Fifty thousand times a year, a toy's hand wheel needs a grip for two fingers. The grip spins with a 4.7 mm snap pin that stands out of the wheel 8 mm from its axis. The pin reaches 8.1 mm beyond the wheel's face, and its 5.5 mm barb must click open behind a 4.9 mm hole with 6.1 x 0.95 mm recesses, 7.8 mm from face to face. Fingers push sideways with up to 15 N. Stay within 12 mm of the pin's axis, and match the clear teal rails of the base.

The pin fixes the core of this part: a hub 7.8 mm long with the standard hole and recesses. A hub alone would be only 7.7 mm across and short to hold, so a cup surrounds it. The cup is 14.3 mm across at its mouth and 11.9 mm long, opening away from the wheel. Its rim stands 4.1 mm beyond the hub, so fingers don't rub on the pin's tip.

Walls and floor are about 1.4 mm, except round the recess at the hub's free end, where about 0.75 mm is left. A solid knob of this size would sink and show bubbles in a clear plastic.

The material is polycarbonate, which is clear, can be tinted teal like the rails, and is tough enough to be dropped. The injection mould parts at the cup's rim, where the outside is widest. Its two halves meet inside the pin hole, so no side core is needed.

The model, in build123d:

```python
"""Crank handle. The origin is the middle of the hub, on the pin's axis; the wheel's face lies at z = -4.1, and the cup opens toward +z."""

from functools import cache
from build123d import *

PITCH = 8
PLAY = 0.1  # off each face, so that neighbours never bind
THICK = WIDE = PITCH - 2 * PLAY
HOLE, RECESS, RECESS_DEEP = 4.9, 6.1, 0.95
WALL = 1.4


def outline(points, plane=Plane.XY):
    with BuildSketch(plane) as sketch:
        with BuildLine():
            Polyline(*points, close=True)
        make_face()
    return sketch.sketch


def turned(*profile):
    """A round feature about z, from its (radius, z) profile."""
    with BuildPart() as part:
        revolve(outline(profile, Plane.XZ), Axis.Z)
    return part.part


def put_on(feature, *places, mode=Mode.ADD):
    with Locations(*places or [(0, 0, 0)]):
        add(feature, mode=mode)


def cut_out(feature, *places):
    put_on(feature, *places, mode=Mode.SUBTRACT)


@cache
def pin_hole(thick=THICK):
    """The round hole, with a recess at each end for a pin's collar or barb."""
    r, mouth, face, seat = HOLE / 2, RECESS / 2, thick / 2 + PLAY, thick / 2 - RECESS_DEEP
    return turned((0, -face), (mouth + 0.02, -face), (mouth - 0.02, -seat), (r, -seat), (r, seat), (mouth - 0.02, seat), (mouth + 0.02, face), (0, face))


half = THICK / 2
with BuildPart() as part:
    add(turned((0, -half), (6.6, -half), (7, 0.4 - half), (7.15, 8), (5.8, 8), (5.6, WALL - half), (3.9, WALL - half), (3.8, half), (0, half)))
    cut_out(pin_hole())

result = part.part
```
